Please design the transparent shelter over the casualty's head on a litter that hangs below a drone. A medic must see the face through it.

Heights are from the ground under the litter, lengths forward from the litter's middle. The shelter's lower edge is carried by a metal band that runs round the head end. The band's inside is 357 from the middle line on both sides and round a half circle centred 661 forward, and it stands from 252 to 292. The open end, toward the chest, is framed by a metal hoop 40 wide, centred 479 forward; the hoop will be rolled to fit your shape. Both are bonded on.

The head pad is 280 wide and 240 long with corners rounded to 80, centred 840 forward and held by hook-and-loop. The head pad's top is at 75, and we want at least 350 clear above it. Rotor wash can press with about 600 Pa. The shelter is lifted by hand on a hinge at the head end, in rain and dust. Thirty a year.

Thirty a year will pay for one forming tool and no more, so the dome is vacuum-formed from a single polycarbonate sheet, tinted but clear. Polycarbonate takes knocks without shattering over a face.

Its section is an arch: a crown of about 510 mm radius between shoulders of 150. The curve stiffens a 3 mm wall against 600 Pa without ribs across the view. The head end has about 1.5 times the area of its plan, so forming thins the sheet there by a third, and it must start 5 mm thick. The sides stand upright only at the trimmed edge, so the dome lifts off its tool.

The crown is at 490, and its inside is 412 above the level of the head pad's top. But the pad lies under the rounded head end, where the dome falls away: 379 are clear over the pad's middle and only 308 over its front corners, 42 short of your 350. So the pad's designer is asked to move it 70 toward the chest, to 770 forward, which its hook-and-loop allows; then at least 351 are clear all over it. The casualty lies 70 nearer the foot end for it, so the same designer should check the room left for a tall one's feet. The edge at 275 reaches 17 mm down inside the band, wide enough for a bond. The head end is the same arch turned through a half circle, so it fits the band all round. The straight part runs back to 475 forward, 24 mm under the hoop.

Shallow beads, 3 wide and 0.2 high, run across and along the outside.

CAD program (FreeCAD, mm):

```python
"""Dome, drawn from the ground under the litter's middle. Forward, toward the head end, is -y."""

import math
import FreeCAD as App
import Part
from FreeCAD import Vector

BOTH = (1, -1)
TUB_RUN = 661
RIM_R = 396
DOME_T, DOME_R, DOME_Z, DOME_TOP, DOME_SHOULDER, DOME_RUN = 3, 357, 275, 490, 150, 186
BAND_Z = 252
BAND_H = 40
HOOP_Y = -479
HOOP_W = 40
DOME_LINE_X = 145
LINE_W = 3
LINE_H = 0.2


def sin(degrees):
    return math.sin(math.radians(degrees))


def cos(degrees):
    return math.cos(math.radians(degrees))


def strip(shape, inset, t):
    """The section of sheet whose middle follows an arch, from the crown to the foot at +x."""
    a, b = arch_path(shape, inset - t / 2), arch_path(shape, inset + t / 2)
    crown = Part.makeLine(b[0].valueAt(b[0].FirstParameter), a[0].valueAt(a[0].FirstParameter))
    foot = Part.makeLine(a[-1].valueAt(a[-1].LastParameter), b[-1].valueAt(b[-1].LastParameter))
    return Part.Face(Part.Wire([*a, foot, *reversed(b), crown]))


def stadium(section, rear, front=-TUB_RUN):
    """Runs a section along both sides and round the front end."""
    side = section.translated(Vector(0, front, 0))
    right = side.extrude(Vector(0, rear - front, 0))
    left = right.mirror(Vector(0, 0, 0), Vector(1, 0, 0))
    end = side.revolve(Vector(0, front, 0), Vector(0, 0, -1), 180)
    return right.multiFuse([left, end]).removeSplitter()


def arch(half_width, z, top, r):
    """From the crown: a wide arc, then a shoulder of radius r that stands upright at height z. Gives the wide arc's radius and angle."""
    rise = top - z
    wide = ((half_width - r) ** 2 + rise ** 2 - r ** 2) / (2 * (rise - r))
    return wide, math.degrees(math.asin((half_width - r) / (wide - r)))


def arch_path(shape, inset):
    half_width, z, top, r = shape
    wide, angle = arch(*shape)

    def arc(centre, radius, start, end):
        points = [centre + Vector(sin(a), 0, cos(a)) * radius for a in (start, (start + end) / 2, end)]
        return Part.Arc(*points).toShape()

    return [
        arc(Vector(0, 0, top - wide), wide - inset, 0, angle),
        arc(Vector(half_width - r, 0, z), r - inset, angle, 90),
    ]


DOME = (DOME_R, DOME_Z, DOME_TOP, DOME_SHOULDER)


def seam_lines(shape, inset, across, lengthwise, low, width, rear):
    """Narrow bands on an arched skin, above the height low."""
    skin = stadium(strip(shape, inset, 2 * LINE_H), rear)
    bars = [
        Part.makeBox(width, 4 * TUB_RUN, DOME_TOP, Vector(side * x - width / 2, -2 * TUB_RUN, low))
        for side in BOTH for x in lengthwise
    ]
    for y in across:
        bars.append(Part.makeBox(4 * RIM_R, width, DOME_TOP, Vector(-2 * RIM_R, y - width / 2, low)))
    return skin.common(bars[0].multiFuse(bars[1:]).removeSplitter())


def dome_seams(inside):
    """Beads in the formed sheet: a narrow rib on the tool leaves a wider one outside."""
    inset, width = (DOME_T, LINE_W / 3) if inside else (0, LINE_W)
    return seam_lines(DOME, inset, [-TUB_RUN - LINE_W], [DOME_LINE_X], BAND_Z + BAND_H + 4, width, HOOP_Y - HOOP_W / 2 - 1)


dome = stadium(strip(DOME, DOME_T / 2, DOME_T), DOME_RUN - TUB_RUN)
dome = dome.fuse(dome_seams(False)).removeSplitter()
dome = dome.cut(dome_seams(True)).removeSplitter()

result = dome
Part.show(result)
```
